- This pinion drives the output wheel of a steering servo, the most heavily loaded mesh in it.
- Datum: the face where its own driving wheel sits against it; z runs away from that wheel.
- Output wheel: bronze, 33 teeth, module 0.5, 25° pressure angle, shift -0.2, at 10.75 mm centres, z = 0.4 to 4.9 mm.
- Driving wheel: 2.4 mm thick, z = -2.4 to 0; it must pass 0.65 N m into this part and be assembled by hand press.
- It turns on a fixed ground pin of 1.99 mm. A bush face at z = -2.45 and another gear's end at z = 5.05 limit it endwise.
- Tooth force 238 N at full load, a third of that in driving, in both directions, with knocks from the road wheels.
- Greased. The shop can't grind bores under 3 mm.
- 50,000 a year.

238 N over 4.5 mm of face at module 0.5 is 106 MPa before the form factor, and ten teeth multiply that three- to fourfold. That calls for hard steel, so I hob it in 16MnCr5, case-harden it 0.15 mm deep and nickel-plate it.

Ten teeth with a shift of +0.2 at 25° have stout roots without undercut. The root circle is 3.95 mm, which leaves almost 1 mm of steel round the bore.

The full teeth are 5.0 mm long and cover the output wheel with some to spare at each end. Below them the same teeth run on for 2.4 mm, turned down to 5.0 mm diameter. These stubs press into a matching toothed bore in the wheel, so flanks carry the 0.65 N m and the press only has to hold the wheel in place. The step makes the shoulder.

Hardening and plating close the bore slightly and we can't grind it, so it is reamed to 2.02 mm.

CAD program (build123d, mm):

```python
"""Third pinion."""

import math
from build123d import *

STAGES = [(0.3, 9, 45), (0.3, 11, 49), (0.4, 10, 35), (0.5, 10, 33)]
TOOTH_FORMS = [(20, 0.4, 0.02), (20, 0.4, 0.02), (20, 0.4, 0.015), (25, 0.2, 0.01)]
DECK_Z = -5.5
LEAST_WALL = 0.8
THRUST_GAP, GEAR_GAP = 0.05, 0.4
BUSH_L = 1.8
PINION_BORE = 2.02
FIRST_FACE, SECOND_FACE, THIRD_FACE, OUTPUT_FACE = 1.2, 1.5, 2.4, 4.5
THIRD_SEAT = (5.0, 4.2)
EDGE = 0.15  # the stubs' lead-in is twice this long and half this deep
DECK_BUSH_Z = DECK_Z + LEAST_WALL
FIRST_Z = DECK_BUSH_Z + BUSH_L + THRUST_GAP
SECOND_Z = FIRST_Z + FIRST_FACE + GEAR_GAP
THIRD_Z = SECOND_Z + SECOND_FACE + GEAR_GAP
OUTPUT_Z = THIRD_Z + 2 * THRUST_GAP
OUTPUT_TOP = OUTPUT_Z + OUTPUT_FACE
THIRD_WHEEL_Z = OUTPUT_TOP + GEAR_GAP


def disc(x, y, z, d):
    with BuildSketch(Plane.XY.offset(z)) as spot:
        with Locations((x, y)):
            Circle(d / 2)
    return spot.sketch


def tip_d(module, teeth, shift):
    return module * (teeth + 2 + 2 * shift)


def pinion_teeth(stage):
    (module, teeth, _), (angle, shift, backlash) = STAGES[stage], TOOTH_FORMS[stage]
    return module, teeth, shift, angle, backlash


def gear_outline(z, module, teeth, shift, angle, backlash):
    """Involute spur teeth, the first of them on +x."""
    alpha = math.radians(angle)
    tip = tip_d(module, teeth, shift) / 2
    root, base = tip - 2.25 * module, module * teeth / 2 * math.cos(alpha)
    thickness = module * (math.pi / 2 + 2 * shift * math.tan(alpha)) - backlash
    foot = root + 0.25 * module  # the root is rounded below this
    start = max(foot, base)
    radii = [start + (tip - start) * (k / 4) ** 1.5 for k in range(5)]

    def point(radius, tooth, side):
        roll = math.acos(min(base / radius, 1))
        half = thickness / (module * teeth) + math.tan(alpha) - alpha - math.tan(roll) + roll
        turn = 2 * math.pi * tooth / teeth + side * half
        return radius * math.cos(turn), radius * math.sin(turn)

    with BuildLine() as tooth:
        for side in (-1, 1):
            Spline(*[point(r, 0, side) for r in radii])
            if foot < base:
                Line(point(foot, 0, side), point(base, 0, side))
        ThreePointArc(point(tip, 0, -1), point(tip, 0, 0), point(tip, 0, 1))
        ThreePointArc(point(foot, 0, 1), point(root, 0.5, 0), point(foot, 1, -1))
    with BuildSketch(Plane.XY.offset(z)) as outline:
        add(Face(Wire([edge.rotate(Axis.Z, 360 * k / teeth) for k in range(teeth) for edge in tooth.edges()])))
    return outline.sketch


def half_section(points):
    """The half section (radius, z) of a turned piece."""
    with BuildSketch(Plane.XZ) as half:
        with BuildLine():
            Polyline(*points, close=True)
        make_face()
    return half.sketch


def pinion(stage, face, seat_d, seat_l, nose=None):
    """A steel pinion that runs on its pin. Its full teeth stand on z = 0; below them they are turned down to stubs for the wheel."""
    seat, outside = seat_d / 2, tip_d(*pinion_teeth(stage)[:3])
    with BuildPart() as part:
        extrude(gear_outline(-seat_l, *pinion_teeth(stage)), seat_l + face)
        revolve(half_section([(outside, 0), (seat, 0), (seat, 2 * EDGE - seat_l), (seat - EDGE / 2, -seat_l), (outside, -seat_l)]), Axis.Z, mode=Mode.SUBTRACT)
        if nose:
            extrude(disc(0, 0, face, nose[0]), nose[1])
        Hole(PINION_BORE / 2)
    return part.part


THIRD_PINION = (3, THIRD_WHEEL_Z - THIRD_Z, THIRD_SEAT[0], THIRD_FACE, None)

result = pinion(*THIRD_PINION)
```
